This part joins a farm drone's motor to its arm and houses the speed controller. Measure from the point where the rotor axis crosses the arm axis, x outboard and z up. The arm is a 32 mm tube ending at x = −68. The motor sits 30 mm up the rotor axis, which leans 3 degrees inboard; it has a 65 mm base, a 34 mm pilot, four M4 threads on a 45 mm circle at 45 degrees to the arm, and leads leaving 41 mm outboard. The 72 × 78 mm controller board has its upper face at z = 19, holes at (±31, ±34), and a hot strip 40 mm long across the arm at x = 23.5. A cover closes the underside at z = 0, with M3 screws at (±20, ±44). A 9.5 mm P-clip holds the arm's cables on the arm axis; its M3 screw is at (−50, −11) and its foot seats at z = 6.35. Thrust reaches 115 N and torque 6 N m, outdoors in wet fertiliser dust; 32,000 are needed a year.

The mount has to be stiff and also carry the board's heat away, so it is die-cast in A380 with 2.5 mm walls. A plastic one would trap the heat. It is a dome, open below, with the motor on top and the board screwed to posts inside. A 7 × 40 mm rib comes down to 1.1 mm above the board's hot strip, which squeezes a 1.5 mm thermal pad by about a quarter.

A slide forms the tube socket. It is then bored to 32.15 mm over 82 mm of length for bonding, and four tapped M4 holes in flat side lands take short peg screws that leave the tube's bore open for cables. The motor pad is cast 0.5 mm high and milled at the 3 degree lean, so the casting's own accuracy doesn't set the rotor's angle. A 12.5 mm port passes the motor leads.

CAD program (CadQuery, mm):

```python
"""Motor mount."""

import math
import cadquery as cq

UP, DOWN = (0, 0, 1), (0, 0, -1)
SIDES = (1, -1)
DRAFT = 1.0
CAST_WALL = 2.5
M4_CLEAR = 4.5
ROTOR_LEAN = 3
ROOT_BORE = 25
POST_D = 7.5
LOOM_D = 9.5
SOCKET_D = 38
SOCKET_BORE = 32.15
POD_HALF = [(72, 60, 52), (-64, 60, 57)]
POD_GATE = (6.5, 60, 0)
POD_SHOULDER, POD_TOP, POD_PAD_D, POD_PAD_H = 19, 29, 66, 1
POD_SOCKET_END, POD_SOCKET_FLOOR = -150, -68
POD_PEGS_X, POD_PEG_Z = (-140, -122), 6
POD_BAND_X, POD_BAND_D, POD_BAND_W = -108, 43, 8
POD_POSTS = [(x, y) for x in (-20, 20) for y in (-44, 44)]
POD_LOOM_POST = (-50, -11)
PHASE_PORT_X, PHASE_PORT_D = 41, 12.5
TAIL_HALF = 21.5
ESC_Z = 19
ESC_HOLE_X = 31
ESC_HOLE_Y = 34
SINK_L = 40
SINK_W = 7
SINK_X = 23.5
SINK_GAP = 1.1
MOTOR_PCD = 45
MOTOR_PILOT_D = 34
SEAT_STOCK = 0.5
P_CLIP_T = 1.6


def sin(degrees):
    return math.sin(math.radians(degrees))


def cos(degrees):
    return math.cos(math.radians(degrees))


def tan(degrees):
    return math.tan(math.radians(degrees))


def polar(radius, degrees):
    return radius * cos(degrees), radius * sin(degrees)


LEAN_UP = (-sin(ROTOR_LEAN), 0, cos(ROTOR_LEAN))
LEAN_DOWN = (sin(ROTOR_LEAN), 0, -cos(ROTOR_LEAN))
LEVEL = cq.Plane((0, 0, 0), (1, 0, 0), UP)
LEAN = cq.Plane((0, 0, 0), (cos(ROTOR_LEAN), 0, sin(ROTOR_LEAN)), LEAN_UP)
MOTOR_Z = POD_TOP + POD_PAD_H
MOTOR_SCREWS = [polar(MOTOR_PCD / 2, 45 + 90 * k) for k in range(4)]
ESC_HOLES = [(a * ESC_HOLE_X, b * ESC_HOLE_Y) for a in SIDES for b in SIDES]
LOOM_POST_Z = LOOM_D / 2 + P_CLIP_T


def spot(plane, x=0, y=0, z=0):
    """A point of a leaning plane, in the frame of the part."""
    return plane.toWorldCoords((x, y, z)).toTuple()


def oblong(length, width, radius, x=0):
    return [(x + length / 2, width / 2, radius), (x - length / 2, width / 2, radius)]


def outline(half, inset=0, z=0, plane=LEVEL):
    """The wire of an outline, drawn in by inset, at height z of a plane.

    The half gives the front and rear corners (x, y, radius) on the +y side.
    """
    (front, y, r_front), (rear, _, r_rear) = half
    front, rear, y = front - inset, rear + inset, y - inset
    r_front, r_rear = max(r_front - inset, 0.3), max(r_rear - inset, 0.3)
    return (
        cq.Workplane(plane)
        .workplane(offset=z)
        .moveTo(front, r_front - y)
        .lineTo(front, y - r_front)
        .tangentArcPoint((front - r_front, y), relative=False)
        .lineTo(rear + r_rear, y)
        .tangentArcPoint((rear, y - r_rear), relative=False)
        .lineTo(rear, r_rear - y)
        .tangentArcPoint((rear + r_rear, -y), relative=False)
        .lineTo(front - r_front, -y)
        .tangentArcPoint((front, r_front - y), relative=False)
        .close()
        .val()
    )


def lofted(wires):
    return cq.Workplane(obj=cq.Solid.makeLoft(wires, True))


def drafted(half, z0, z1, draft=DRAFT):
    """An outline that is full size at z0 and leans in from there."""
    return lofted([outline(half, 0, z0), outline(half, (z1 - z0) * tan(draft), z1)])


def turned(profile, at=(0, 0, 0), along=UP):
    """A profile of points (radius, height), revolved about an axis."""
    body = cq.Workplane("XZ").polyline(profile).close().revolve(360, (0, 0, 0), (0, 1, 0))
    return cq.Workplane(obj=body.val().moved(cq.Location(cq.Plane(at, normal=along))))


def boss(at, along, d, length, draft=DRAFT):
    return turned([(0, 0), (d / 2, 0), (d / 2 - length * tan(draft), length), (0, length)], at, along)


def tap_drill(d):
    return round(d - {3: 0.5, 4: 0.7}[d], 2)


def drill(at, along, d, depth, tap):
    core = tap_drill(d) / 2
    profile = [(0, 0), (d / 2, 0), (d / 2, tap), (core, tap), (core, depth - 0.6 * core), (0, depth)]
    return turned(profile, at, along)


def socket_core(mouth, floor, end):
    """The core that forms a tube socket and the cable way behind it."""
    depth, radius = floor - mouth, SOCKET_BORE / 2 - 0.3
    return turned(
        [(0, -25), (radius + 0.7, -25), (radius + 0.7, 0), (radius, 1.2),
         (radius - depth * tan(0.8), depth - 0.4), (ROOT_BORE / 2 + 1.3, depth - 0.4),
         (ROOT_BORE / 2 + 1, end - mouth), (0, end - mouth)],
        (mouth, 0, 0), (1, 0, 0))


def dome(wall, rim):
    return lofted([
        outline(POD_HALF, wall + rim * tan(3), rim),
        outline(POD_HALF, wall + 2.5, POD_SHOULDER - wall / 3, LEAN),
        outline(POD_HALF, wall + 9, POD_TOP - wall, LEAN)])


def dome_room():
    skirt = lofted([outline(POD_HALF, CAST_WALL - 1, -25), outline(POD_HALF, CAST_WALL, 0)])
    return dome(CAST_WALL, 0).union(skirt)


def motor_mount_casting():
    # heat sink of the speed controller
    inside = drafted(oblong(SINK_W, SINK_L, 1.5, SINK_X), ESC_Z + SINK_GAP, 35, draft=-2)
    for x, y in POD_POSTS:
        inside = inside.union(boss((x, y, 0), UP, POST_D - 1, 35, -DRAFT))
    for x, y in ESC_HOLES:
        inside = inside.union(boss((x, y, ESC_Z), UP, POST_D - 1, 16, -2))
    inside = inside.union(boss((*POD_LOOM_POST, LOOM_POST_Z), UP, POST_D - 1, 35, -DRAFT))
    inside = inside.intersect(dome(CAST_WALL / 2, -12))

    band = turned(
        [(0, -0.6), (POD_BAND_D / 2, 0), (POD_BAND_D / 2, POD_BAND_W), (0, POD_BAND_W + 0.6)],
        (POD_BAND_X, 0, 0), (1, 0, 0))
    band = band.intersect(
        cq.Workplane("XY", origin=(POD_BAND_X, 0, 0)).box(60, 60, 60, centered=(True, True, False)))

    # The flat that is left where the gate is trimmed.
    gate_land = (
        cq.Workplane("XY", origin=POD_GATE)
        .box(18, 1.5, 2.4, centered=(True, False, False))
        .translate((0, -1.5, 0))
    )

    return (
        dome(0, 0)
        .union(boss(spot(LEAN, z=POD_TOP), LEAN_UP, POD_PAD_D, POD_PAD_H + SEAT_STOCK, 15))
        .union(boss((POD_SOCKET_END, 0, 0), (1, 0, 0), SOCKET_D, 100, 0))
        .union(drafted(oblong(46, 3, 1, -78), 10, POD_BAND_D / 2 - 0.5, draft=2))
        # lands for the peg screws
        .union(drafted(oblong(POD_PEGS_X[1] - POD_PEGS_X[0] + 11, 2 * TAIL_HALF, 1.5, sum(POD_PEGS_X) / 2), 0, POD_PEG_Z + 4.5))
        .union(band)
        .cut(dome_room())
        .union(inside)
        .union(gate_land)
        .cut(socket_core(POD_SOCKET_END, POD_SOCKET_FLOOR, -55))
        .cut(boss((spot(LEAN, z=POD_TOP)[0], 0, MOTOR_Z + 3), DOWN, MOTOR_PILOT_D - 3, 9, -3))
    )


# at, along, d, depth, tap
MOUNT_HOLES = [
    *[((x, s * TAIL_HALF, POD_PEG_Z), (0, -s, 0), 4, 13, 10) for x in POD_PEGS_X for s in SIDES],
    *[((x, y, 0), UP, 3, 11, 8) for x, y in POD_POSTS], ((*POD_LOOM_POST, LOOM_POST_Z), UP, 3, 11, 8),
    *[((x, y, ESC_Z), UP, 3, 7, 5.3) for x, y in ESC_HOLES]]

mount = motor_mount_casting()
mount = mount.cut(boss(spot(LEAN, z=MOTOR_Z), LEAN_UP, POD_PAD_D + 4, 2, 0))
for x, y, d in [(0, 0, MOTOR_PILOT_D), (PHASE_PORT_X, 0, PHASE_PORT_D), *[(x, y, M4_CLEAR) for x, y in MOTOR_SCREWS]]:
    mount = mount.cut(boss(spot(LEAN, x, y, MOTOR_Z), LEAN_DOWN, d, 5, 0))
mount = mount.cut(boss((POD_SOCKET_END, 0, 0), (1, 0, 0), SOCKET_BORE, POD_SOCKET_FLOOR - POD_SOCKET_END, 0))
for hole in MOUNT_HOLES:
    mount = mount.cut(drill(*hole))

result = mount
```
